- Holds a sliding bar under a golf trolley's tail; pulled out, the bar stops the trolley tipping back.
- Datum: underside of the deck is z 0; x is measured rearward from the rear axle, mm.
- Bar: 16 x 16 with 1.5 mm corners, along x at y 0, its top 0.2 below the deck.
- Travel: 104. An M5 clamp screw enters the bar from below, at x 58 when stowed, and must also end the travel both ways.
- Deck: four 4.8 mm screws at x 66 and 182, y ±19.
- Load: with 330 N under the bar's foot, the bar's inner end presses down with 270 N at x 74.
- Room: y ±27.
- Mud and water; it should not trap them.
- Yearly need: 2,000.

A hat-shaped channel under the deck does the job with one bent sheet, and the deck itself closes the top. The 270 N acts at x 74, close to the front screws at x 66, so those two take most of it, about 125 N each, and the channel's floor is hardly bent lengthwise.

The sheet is 1.5 mm 5052, which bends to a radius of one thickness without cracking. That radius also matches the bar's corners. Inside, the channel is 16.6 mm wide, so the bar has 0.3 mm at each side and still slides with some grit.

One slot, 5.4 mm wide, takes the clamp screw. Its ends stop the screw after exactly 104 mm, so no separate stops are needed. Laser cutting makes the slot and the holes in the flat blank. The flanges are bent on the brake and the narrow channel over a mandrel. Both ends stay open, so water and dirt run out.

The part in build123d (millimetres):

```python
"""Stub guide. The flanges lie under z = 0."""

import math
from build123d import *

CLEAR = {2.9: 3.2, 3.5: 3.9, 4: 4.5, 4.2: 4.6, 4.8: 5.3, 5: 5.5, 6: 6.6}
SIDES = (-1, 1)  # left, right
GUIDE_SCREWS = [(x, s * 19) for x in (66, 182) for s in SIDES]
STUB = 16
STUB_TRAVEL = 104
GUIDE_FROM, GUIDE_TO, GUIDE_SHEET, GUIDE_HALF, GUIDE_PLAY = 46, 194, 1.5, 25, 0.3
STUB_SCREW_X = 58


def outline(corners):
    """A face in XY through corners (x, y) or (x, y, radius)."""
    turns = []
    for before, here, after in zip(corners[-1:] + corners[:-1], corners, corners[1:] + corners[:1]):
        p = Vector(*here[:2])
        if len(here) < 3 or not here[2]:
            turns.append((p,))
            continue
        a, b = ((Vector(*q[:2]) - p).normalized() for q in (before, after))
        half = math.acos(a.dot(b)) / 2
        reach = here[2] / math.tan(half)
        turns.append((p + a * reach, p + (a + b).normalized() * (here[2] / math.sin(half) - here[2]), p + b * reach))
    edges = []
    for turn, following in zip(turns, turns[1:] + turns[:1]):
        if len(turn) > 1:
            edges.append(Edge.make_three_point_arc(*turn))
        if (following[0] - turn[-1]).length > 1e-6:
            edges.append(Edge.make_line(turn[-1], following[0]))
    return Face(Wire(edges))


def hat(inside, flange, sheet):
    """Half the section of a hat channel, corners (y, z) from the flange's top, bent to a radius of one thickness."""
    half, depth = inside
    return [(0, -depth), (half, -depth, sheet), (half, 0, 2 * sheet), (flange, 0), (flange, -sheet), (half + sheet, -sheet, sheet), (half + sheet, -depth - sheet, 2 * sheet), (0, -depth - sheet)]


def guide_slot():
    """The clamp screw runs in it; its ends stop the stub."""
    with BuildSketch() as slot:
        with Locations((STUB_SCREW_X + STUB_TRAVEL / 2, 0)):
            SlotCenterToCenter(STUB_TRAVEL - 0.4, 5.4)
    return slot.sketch


half = hat((STUB / 2 + GUIDE_PLAY, STUB + 0.2), GUIDE_HALF, GUIDE_SHEET)[1:-1]
with BuildPart() as guide:
    with BuildSketch(Plane.YZ.offset(GUIDE_FROM)):
        add(outline(half + [(-p[0], *p[1:]) for p in half[::-1]]))
    extrude(amount=GUIDE_TO - GUIDE_FROM, dir=(1, 0, 0))
    with BuildSketch():
        with Locations(*GUIDE_SCREWS):
            Circle(CLEAR[4.8] / 2)
        add(guide_slot())
    extrude(amount=-30, mode=Mode.SUBTRACT)

result = guide.part
```
